Please design the contact pin that carries one 16 A phase from a spring-clamped core into a socket. Measure x from the front face of the plug's floor, forward positive.

- Socket: 5 mm diameter, ending at x = 36.
- The floor's hole is 5.2 mm. Between the floor (x = −3) and the carrier behind it (x = −5) the pin must be held both ways against 37.5 N. Anything in that gap may be 8.3 mm across at most, for creepage.
- The carrier's hole is a half round of 6.3 mm, flat side outward, and must stop the pin turning.
- A cover pocket ends at x = −31.
- Clamp: a flat leg bears on the pin's axis plane. A window 6.3 mm wide surrounds the pin, and its edge rests 2 mm inward of that plane. At about x = −26.5 it presses a 2.5 mm² core on the pin with about 42 N; the core must resist a 50 N pull and ends at x = −20.

Current density stays under 2.5 A/mm². Yearly need: 600,000.

At 600,000 a year, turning from 8 mm bar would waste nearly two thirds of the brass. The pin is cold headed from C260 wire, its tail is milled, and it is nickel plated.

The shoulder is 8 mm across and 2 thick, and fills the gap between floor and carrier. It holds 100 mm³, under 4 mm of 6 mm stock, which is short enough to upset in one blow.

The tail starts as a 6 mm round. Its outer half is milled away down to the axis, which gives the spring its flat and keys the pin in the half-round hole. From x = −20 rearward the inner side is milled to leave 2 mm, and the step stops the core. A sharp-edged groove, 1.6 wide and 0.3 deep, lies under the window's edge and kinks the core against pull. The section there is 9.6 mm², or 1.7 A/mm².

The tail's end tapers to 3 mm to find the window. The front end has a 1.5 mm radius for the socket.

CAD program (build123d, mm):

```python
"""Phase pin."""

from build123d import *

phase_d, phase_l = 5, 36
tip_r = 1.5
seam_x = -3
shoulder_l = 2
phase_shoulder = 8
tail_d, tail_t, tail_x, point_d, point_l = 6, 2, -30.8, 3, 1.1
core_x, bite_x, bite_w, bite_h = -20, -26.2, 1.6, 0.3
shoulder_x = seam_x - shoulder_l


def outline(*corners):
    """A face through the corners (x, y) or (x, y, radius)."""
    with BuildSketch(mode=Mode.PRIVATE) as sketch:
        with BuildLine():
            Polyline(*[c[:2] for c in corners], close=True)
        make_face()
        for x, y, radius in (c for c in corners if len(c) == 3):
            fillet(sketch.vertices().sort_by_distance((x, y, 0))[0], radius)
    return sketch.face()


d = phase_d
length = phase_l
shoulder_d = phase_shoulder

with BuildPart() as part:
    revolve(outline(
        (length, 0), (length, d / 2, tip_r), (seam_x, d / 2), (seam_x, shoulder_d / 2),
        (shoulder_x, shoulder_d / 2), (shoulder_x, tail_d / 2), (tail_x + point_l, tail_d / 2),
        (tail_x, point_d / 2), (tail_x, 0)), Axis.X)
    # The spring bears on the outer flat; the core lies on the inner one, up to its step
    with BuildSketch():
        with Locations((shoulder_x, 0)):
            Rectangle(-tail_x, tail_d, align=(Align.MAX, Align.MIN))
        with Locations((core_x, -tail_t)):
            Rectangle(-tail_x, tail_d, align=Align.MAX)
        # The window's edge kinks the core into a sharp-edged groove
        with Locations((bite_x, -tail_t)):
            Rectangle(bite_w, 2 * bite_h)
    extrude(amount=tail_d, both=True, mode=Mode.SUBTRACT)

result = part.part
```
